Joins a gearmotor to the two toothed discs that drive one track of a small robot. Distances run outward along the shaft from the outer face of the plate that carries the motor on its inner side.

- Motor shaft: 4 mm across, ending at 10 mm, with a flat 1.5 mm from its axis between 2 and 10 mm.
- Two motor screws have heads 3 mm high on the plate, which come within 5.75 mm of the axis.
- Discs: 2 mm thick, at 19 to 21 mm and 34 to 36 mm. Each has a round hole of 8.15 mm with two flats 6.65 mm apart.
- A loose sleeve, 8.2 mm inside and 12 mm outside, fills the space between the discs.
- Discs and sleeve must be clamped as one stack and come off with hand tools.
- Torque: 0.27 N m running, 1 N m at stall, both ways.
- 3,000 a year.

I turn it from 6061-T6 and mill two flats. It starts at 3.5 mm, which clears the motor's screw heads by 0.5. The 12 mm body ends in a shoulder at 19 mm, where the inner disc seats.

Beyond that runs an 8 mm spigot with flats 6.5 mm apart, which drives both discs. At stall each takes 0.5 N m. The flats are 4.7 mm wide, so the force acts on a couple of about 3.1 mm: 160 N, or some 70 MPa at the edges under the inner disc. The outer disc finds only 1.4 mm of full flat, since the spigot stops short of its face and is chamfered, and presses there with some 100 MPa. 6061 stands both.

The spigot stops 0.3 mm short of the outer disc's face. An M4 screw in its end, with a washer, therefore clamps discs and sleeve against the shoulder and not against the spigot.

The 4 mm bore is 9 mm deep and takes 6.5 mm of shaft. An M3 set screw at 7 mm bears on the shaft's flat, in a wall 4 mm thick, where a 4 mm screw has about seven turns of thread.

CAD program (build123d, mm):

```python
"""Sprocket coupling. Sits on the 4 mm D shaft; two flats drive both discs.

z = 0 is its inner end, 3.5 mm outside the outer face of the motor's plate.
TRACK_Y, SPROCKET_IN, SPROCKET_OUT, COUPLING_Y and GRUB_Y count from the robot's middle, where that face lies at 79.
"""

from build123d import *

T = 2  # all plates
LEAD_IN = 0.3
PAST_THREAD = 1.5  # of a blind hole's drill
PITCH_OF = {2: 0.4, 3: 0.5, 4: 0.7}
MOTOR_SHAFT = 4
TRACK_Y = 106.5
SPROCKET_GAP = 13  # between the discs
SPROCKET_IN, SPROCKET_OUT = TRACK_Y - SPROCKET_GAP / 2 - T, TRACK_Y + SPROCKET_GAP / 2 + T
COUPLING_Y, COUPLING_D, DRIVE_D, DRIVE_FLATS, GRUB_Y = 82.5, 12, 8, 6.5, 86
X = Vector(1, 0, 0)
UP = (Align.CENTER, Align.CENTER, Align.MIN)
DOWN = (Align.CENTER, Align.CENTER, Align.MAX)
COUPLING_BODY, COUPLING_L = SPROCKET_IN - COUPLING_Y, SPROCKET_OUT - 0.3 - COUPLING_Y
COUPLING_BORE, COUPLING_M4 = 9, 9

with BuildPart() as coupling:
    Cylinder(DRIVE_D / 2, COUPLING_L, align=UP)
    chamfer(coupling.edges().sort_by(Axis.Z)[-1], LEAD_IN)
    Box(DRIVE_FLATS, DRIVE_D, COUPLING_L, align=UP, mode=Mode.INTERSECT)
    Cylinder(COUPLING_D / 2, COUPLING_BODY, align=UP)
    chamfer(coupling.edges().sort_by(Axis.Z)[0], LEAD_IN)
    Cylinder(MOTOR_SHAFT / 2, COUPLING_BORE, align=UP, mode=Mode.SUBTRACT)
    Cone(MOTOR_SHAFT / 2 + LEAD_IN, MOTOR_SHAFT / 2, LEAD_IN, align=UP, mode=Mode.SUBTRACT)
    with Locations((0, 0, COUPLING_L)):
        Cylinder(2, COUPLING_M4, align=DOWN, mode=Mode.SUBTRACT)
        Cylinder((4 - PITCH_OF[4]) / 2, COUPLING_M4 + PAST_THREAD, align=DOWN, mode=Mode.SUBTRACT)
    with Locations(Plane((0, 0, GRUB_Y - COUPLING_Y), z_dir=X)):
        Cylinder(1.5, COUPLING_D / 2, align=UP, mode=Mode.SUBTRACT)  # M3

result = coupling.part
```
